Two heated work surfaces of 400 x 300 mm are needed in each glue dispensing machine, 200 a year, to carry exchangeable trays with up to 1,000 N spread over them and keep the work at up to 50 °C under a camera. From the surface's centre, it is fixed to a frame of the same outline with a 372 x 260 mm window, by M6 screws at (±185, ±135) mm; trays locate on two 6 mm pins at (±120, -136), and a 340 x 240 mm, 200 W heating mat is stuck beneath, with a 40 mm hole in its middle for a protective earth connection. Nothing may stand above the surface but the pins.

It has to be flat, spread heat and not glare at the camera. I use ground 6061 tooling plate, 10 mm thick, so the faces need no milling, and anodise it black.

Spread over the window, 1,000 N bends the plate about 0.05 mm, taking it as simply supported. The plate weighs 3.2 kg, so 200 W warms it by 30 K in about 7 minutes before losses, and aluminium evens out the mat's pattern.

The four M6 heads are sunk 6.5 mm, leaving 3.5 mm under each and nothing above the surface. The pin holes go right through, so a worn pin can be driven out from below. The earth thread is an M4 in the centre of the underside. It stays blind, or glue would run down to the mat, and it is masked together with a 12 mm circle of the face round it, where the earth wire's ring terminal lies, since anodising insulates.

CAD program (build123d, mm):

```python
"""Table plate."""

from build123d import *

UP = (0, 0, 1)
DOWN = (0, 0, -1)
LOW = (Align.CENTER, Align.CENTER, Align.MIN)
CUT = Mode.SUBTRACT
PITCH = {3: 0.5, 4: 0.7, 5: 0.8, 6: 1, 8: 1.25, 12: 1.75, 20: 2.5}  # ISO metric coarse
CLEAR = {3: 3.4, 4: 4.5, 5: 5.5, 6: 6.6, 8: 9, 12: 13.5}  # ISO 273 medium
SINK = {3: 6.5, 4: 8, 5: 9.5, 6: 11}  # counterbores for ISO 4762
DOWEL = 6


def grid(xs, ys):
    return [(x, y) for x in xs for y in ys]


def both(half):
    return (-half, half)


TABLE, TABLE_T, TABLE_SCREWS = (400, 300), 10, grid(both(185), both(135))
TRAY_PINS = grid(both(120), (-136,))


def on_z(z, points, x=0, y=0):
    return [(x + u, y + v, z) for u, v in points]


def rods(d, points, way, length, mode=Mode.ADD):
    with Locations(*[Location(Plane(p, z_dir=way)) for p in points]):
        Cylinder(d / 2, length, align=LOW, mode=mode)


def holes(d, points, way, depth):
    rods(d, points, way, depth, CUT)


def tapped(m, points, way, depth):
    """A blind thread; its core is drilled three pitches deeper."""
    holes(m, points, way, depth)
    holes(m - PITCH[m], points, way, depth + 3 * PITCH[m])


def sunk(m, points, way, through, sink):
    holes(CLEAR[m], points, way, through)
    holes(SINK[m], points, way, sink)


def pad(plane, u, v, radius, amount, mode=Mode.ADD):
    """A rectangle with round corners on the plane, drawn out along its normal."""
    with BuildSketch(plane) as outline:
        with Locations((sum(u) / 2, sum(v) / 2)):
            RectangleRounded(abs(u[1] - u[0]), abs(v[1] - v[0]), radius)
    extrude(outline.sketch, amount=amount, dir=plane.z_dir, mode=mode)


with BuildPart() as part:
    pad(Plane.XY, both(TABLE[0] / 2), both(TABLE[1] / 2), 3, TABLE_T)
    sunk(6, on_z(TABLE_T, TABLE_SCREWS), DOWN, TABLE_T, 6.5)
    holes(DOWEL, on_z(0, TRAY_PINS), UP, TABLE_T)
    tapped(4, [(0, 0, 0)], UP, 5.6)  # earth

result = part.part
```
